- Job: the axle on which the front roller of a floor robot turns.
- It is pushed in from the side through the walls of a plastic swivel cup, and must stay there for life.
- Datum: middle of the roller. The cup's inner faces are 10.5 mm to either side. From there the holes run out through its sloping skin, which lies 16 mm out at the axle's axis and 13.9 mm out at the holes' lower edge. The holes are 2.95 mm.
- Roller: nylon, turns freely; its bore is narrowest, 3.16 mm, in the middle, so the load sits there.
- Load: 7 N running, up to 25 N when the robot is set down on its nose.
- Wet floors, grit and hair. Nothing may stick out of the cup.
- 50,000 a year.

The load sits in the middle of a 21 mm span, so the bending moment is 25 × 21 / 4 = 131 N mm. A 3 mm pin has a section modulus of 2.65 mm³, giving 50 MPa, easy for soft C10C steel. The same diameter makes a 0.05 mm press in the cup and leaves the roller 0.16 mm of play.

At 28 mm long it reaches out to where the sloping skin cuts the holes' lower edge, so nothing sticks out. Each end has a 0.3 mm chamfer to find the holes.

A plain pin like this needs no turning: it is cropped from wire and sized in one blow, with hardly any waste. The end that goes in last is then knurled to bite into the plastic; the smooth end passes both holes first without cutting them. Zinc plating guards it against the wet floor.

The model, in CadQuery:

```python
"""Caster axle."""

import cadquery as cq

ROLLER_AXLE = (3, 28)


def make_caster_axle():
    """Drawn upright from the end that goes in last, at z = 0; the middle of the roller is at z = 14.

    The knurl that keeps this end in the plastic is not drawn: it runs 3 mm on from the chamfer, so that it ends within the cup's wall.
    """
    return (
        cq.Workplane("XY")
        .circle(ROLLER_AXLE[0] / 2)
        .extrude(ROLLER_AXLE[1])
        .faces("<Z or >Z")
        .edges()
        .chamfer(0.3)
    )


result = make_caster_axle()
```
